Users bolt their grippers to this piece, the last one on a robot arm. Its front must follow ISO 9409-1-40-4-M6: 50 mm spigot, 25 mm bore, four M6 on a 40 circle at 45°, and a 6 mm dowel hole on that circle at 90°.

Behind the tool face:
- A lip seal for a 50 mm shaft touches 10.4 mm back.
- A crossed roller bearing, bore 40, has its front face 14.5 mm back. Its inner ring reaches out to 49 mm.
- The output shaft fills the rear of that bore and ends 19 mm back. Six M5 screws come through it on a 19 circle, first at 30°, and a 4 mm dowel at radius 15, at 0°.

Flange and shaft together clamp the inner ring. The joint gives 44 N m at peak, and a 20 kg load tilts it by 25 N m. Coolant reaches the front. Plan for 1,000 a year.

The 50 mm spigot and the 50 mm seal track can be one cylinder. I turn the piece from C45, harden the track, and grind it together with the bearing's seat so that tool and bearing run true. The rest is zinc-plated.

From the rear, a 39.99 mm seat enters the bearing by 4.5 mm. A 46 mm shoulder then bears on the inner ring and stays clear of the outer one. The 50 mm cylinder follows, with a long chamfer at its front that the seal's lip rides up.

Six M5 threads, 8.5 mm deep, pull the output shaft against the flange. At 9 kN each and 0.15 friction they hold 6 × 9000 × 0.15 × 0.0095 = 77 N m, above the 44 N m peak.

The front bore is only 6 mm deep, so the centre stays closed and the grease behind it is kept in. The standard's sizes leave 2 mm of wall outside the M6 threads, and the chamfer takes that down to 1 mm at the face.

The part in OpenSCAD (millimetres):

```openscad
// Tool flange. z runs forward along its axis, and the tool face is at z = 105.

$fn = 96;
eps = 0.01;

WRIST_LENGTH = 105;
PITCH = [[5, 0.8], [6, 1.0]];
LEAD_IN = 0.5;
PLAY = 0.01;
SMALL_DOWEL = [4, 10];  // clocks the joint; pressed into one piece, a push fit in the other

// Strain wave cup set
BOSS_PCD = 19;
BOSS_SCREWS = 6;
CUP_SCREW = 5;

TWIST_BEARING = [40, 65, 10];
TWIST_BEARING_X = 80.5;
FLANGE_SEAL = [50, 58, 4];
TWIST_RACE_X = TWIST_BEARING_X + TWIST_BEARING[2];
OUTPUT_DOWEL = [15, 0];

START = TWIST_RACE_X - 4.5;
SHOULDER_D = 46;
SHOULDER_Z = TWIST_RACE_X + 1.5;
EDGE = 0.5;      // chamfer on every outer corner
LEAD = [1, 2];   // a long chamfer that a seal's lip rides up: depth, length

TOOL_PCD = 40;
BORE = [25, 6];  // locating bore: diameter, depth
POINT = 140;     // the drill's angle


// A drilled hole down from z = 0: full diameter to depth, then the drill's core and point.
module hole(d, depth, drill, drill_depth) {
    r = d / 2;
    core = drill / 2;
    point = core * tan(90 - POINT / 2);
    rotate_extrude()
        polygon([
            [0, eps], [0, -drill_depth - point],
            [core, -drill_depth], [core, -depth],
            [r, -depth], [r, eps]
        ]);
}

module tapped_hole(d, depth) {
    pitch = lookup(d, PITCH);
    hole(d, depth, d - pitch, depth + 2 * pitch);
}

module dowel_hole(d, depth) {
    hole(d, depth, d - 0.2, depth + 1);
}

module ring(d, count, first = 0) {
    for (k = [0 : count - 1])
        rotate([0, 0, first + 360 * k / count])
            translate([d / 2, 0, 0])
                children();
}

// A bore up from z = 0, with a lead-in chamfer at its mouth.
module locating_bore(d, height) {
    r = d / 2;
    rotate_extrude()
        polygon([
            [0, 0], [r, 0], [r, height - LEAD_IN],
            [r + LEAD_IN, height], [r + LEAD_IN, height + eps], [0, height + eps]
        ]);
}

module turned_body() {
    seat = (TWIST_BEARING[0] - PLAY) / 2;
    shoulder = SHOULDER_D / 2;
    rim = FLANGE_SEAL[0] / 2;
    rotate_extrude()
        polygon([
            [0, START],
            [seat - EDGE, START], [seat, START + EDGE],
            [seat, TWIST_RACE_X],
            [shoulder - EDGE, TWIST_RACE_X], [shoulder, TWIST_RACE_X + EDGE],
            [shoulder, SHOULDER_Z],
            [rim - EDGE, SHOULDER_Z], [rim, SHOULDER_Z + EDGE],
            [rim, WRIST_LENGTH - LEAD[1]], [rim - LEAD[0], WRIST_LENGTH],
            [0, WRIST_LENGTH]
        ]);
}

module tool_flange() {
    difference() {
        turned_body();

        translate([0, 0, WRIST_LENGTH - BORE[1]])
            locating_bore(BORE[0], BORE[1]);

        translate([0, 0, WRIST_LENGTH]) {
            // tool screws
            ring(TOOL_PCD, 4, 45) tapped_hole(6, 10);
            // dowel
            translate([0, TOOL_PCD / 2, 0]) dowel_hole(6, 8);
        }

        translate([0, 0, START])
            rotate([180, 0, 0]) {
                // cup screws
                ring(BOSS_PCD, BOSS_SCREWS, 180 / BOSS_SCREWS) tapped_hole(CUP_SCREW, 8.5);
                // dowel
                translate(OUTPUT_DOWEL) dowel_hole(SMALL_DOWEL[0], SMALL_DOWEL[1] / 2 + 0.5);
            }
    }
}

tool_flange();
```
